A robot's hollow spindle ends in a flange. Below it hangs an upright plate with a dispensing valve, and this part joins the two. Datum: the flange's lower face on the spindle axis.

- Flange: 50 mm across, 22 mm pilot bore 3.5 mm deep, four M4 clearance holes on a 42 mm circle at 45°, and a 4 mm dowel hole 16 mm from the axis on the plate's side.
- Plate: its rear face stands upright 6 mm from the axis. M4 screws enter 9 mm to each side, at 31 and 63 mm below the datum.
- Hoses come down the spindle's 14 mm bore and must leave sideways above the plate's screws.
- Plate and valve weigh 0.5 kg. Allow 15 g sideways (estimate), 47 mm below the datum.
- The tool must return to the same heading after removal.
- 1,000 a year.

The top is round and the bottom flat, so the hanger is turned from 6061-T6 bar and its blade is milled.

An 8 mm pad, 50 mm across, takes the flange's four M4 screws. A 3 mm spigot centres it in the pilot bore, and a pressed-in 4 mm dowel restores the heading.

The blade is 30 × 12 mm and ends 68 mm below the datum, 5 mm past the lowest threads. Being 12 mm thick on the axis, it puts the plate at the required 6 mm.

The 14 mm hose bore runs on into a window, 18 mm high and 16 mm wide, cut through the blade, so hoses can leave to either side. That leaves two legs of 7 × 12 mm, the weakest section. The load there is 75 N × 29 mm / (2 × 7 × 12² / 6) = 6.5 MPa, which is harmless.

The part in FreeCAD (millimetres):

```python
"""Tool hanger."""

import math

import FreeCAD as App
import Part
from FreeCAD import Vector

UP = Vector(0, 0, 1)
RIGHT = Vector(0, -1, 0)
LEAD_IN = 0.5
PILOT_PLAY = 0.02  # comes off each spigot


def polar(r, angle, *z):
    return (r * math.cos(math.radians(angle)), r * math.sin(math.radians(angle)), *z)


def bolt_circle(d, count, z, start=0):
    return [Vector(*polar(d / 2, start + 360 * k / count, z)) for k in range(count)]


def holes(at, out, d, depth):
    """Like holes: their mouths, and the way that these face."""
    return [Part.makeCylinder(d / 2, depth, p, out * -1) for p in at]


QUILL_BORE = 14
TOOL_FLANGE_D = 50
TOOL_FLANGE_Z = -11
HANGER_PAD, HANGER_BLADE, HANGER_LENGTH = 8, (30, 12), 68
HANGER_PILOT, HANGER_SPIGOT, HANGER_DOWEL_Y = 22, 3, -16
HOSE_WINDOW, HOSE_WINDOW_Z = (18, 16), -18  # the user's hoses come down the quill and leave the blade here
TOOL_PLATE_Z = -58
TOOL_FLANGE_DOWEL_D = 4  # 4 H7
HANGER_DOWEL = holes([Vector(0, HANGER_DOWEL_Y, 0)], UP, TOOL_FLANGE_DOWEL_D - 0.02, HANGER_PAD + 1)  # press fit
HANGER_PAD_HOLES = holes(bolt_circle(42, 4, 0, 45), UP, 4, HANGER_PAD)
HANGER_BLADE_HOLES = holes(
    [Vector(x, -HANGER_BLADE[1] / 2, TOOL_PLATE_Z - TOOL_FLANGE_Z + v) for x in (-9, 9) for v in (16, -16)],
    RIGHT, 4, HANGER_BLADE[1])


def oblong(size, corner, z0, z1):
    """Upright block with rounded corners, centred on Z."""
    block = Part.makeBox(size[0], size[1], z1 - z0, Vector(-size[0] / 2, -size[1] / 2, z0))
    upright = [e for e in block.Edges if e.BoundBox.ZLength > (z1 - z0) / 2]
    return block.makeFillet(corner, upright)


def slot(size, y0, y1, z):
    """Upright slot (overall length, width) through the blade, along Y."""
    r = size[1] / 2
    h = (size[0] - size[1]) / 2
    a, b = Vector(r, y0, z - h), Vector(r, y0, z + h)
    c, d = Vector(-r, y0, z + h), Vector(-r, y0, z - h)
    outline = Part.Wire([
        Part.LineSegment(a, b).toShape(),
        Part.Arc(b, Vector(0, y0, z + h + r), c).toShape(),
        Part.LineSegment(c, d).toShape(),
        Part.Arc(d, Vector(0, y0, z - h - r), a).toShape(),
    ])
    return Part.Face(outline).extrude(Vector(0, y1 - y0, 0))


pad = Part.makeCylinder(TOOL_FLANGE_D / 2, HANGER_PAD, Vector(0, 0, -HANGER_PAD))
spigot = Part.makeCylinder((HANGER_PILOT - PILOT_PLAY) / 2, HANGER_SPIGOT)
spigot = spigot.makeChamfer(LEAD_IN, [e for e in spigot.Edges if e.CenterOfMass.z > HANGER_SPIGOT - 0.01])
blade = oblong(HANGER_BLADE, 1, -HANGER_LENGTH, -HANGER_PAD)
part = pad.multiFuse([spigot, blade]).removeSplitter()

bore = Part.makeCylinder(QUILL_BORE / 2, HANGER_SPIGOT - HOSE_WINDOW_Z, Vector(0, 0, HOSE_WINDOW_Z))
lead_in = Part.makeCone(QUILL_BORE / 2, QUILL_BORE / 2 + LEAD_IN, LEAD_IN, Vector(0, 0, HANGER_SPIGOT - LEAD_IN))
window = slot(HOSE_WINDOW, -HANGER_BLADE[1] / 2 - 0.5, HANGER_BLADE[1] / 2 + 0.5, HOSE_WINDOW_Z)

for tool in [bore, lead_in, window, *HANGER_PAD_HOLES, *HANGER_DOWEL, *HANGER_BLADE_HOLES]:
    part = part.cut(tool)

result = part.removeSplitter()
Part.show(result)
```
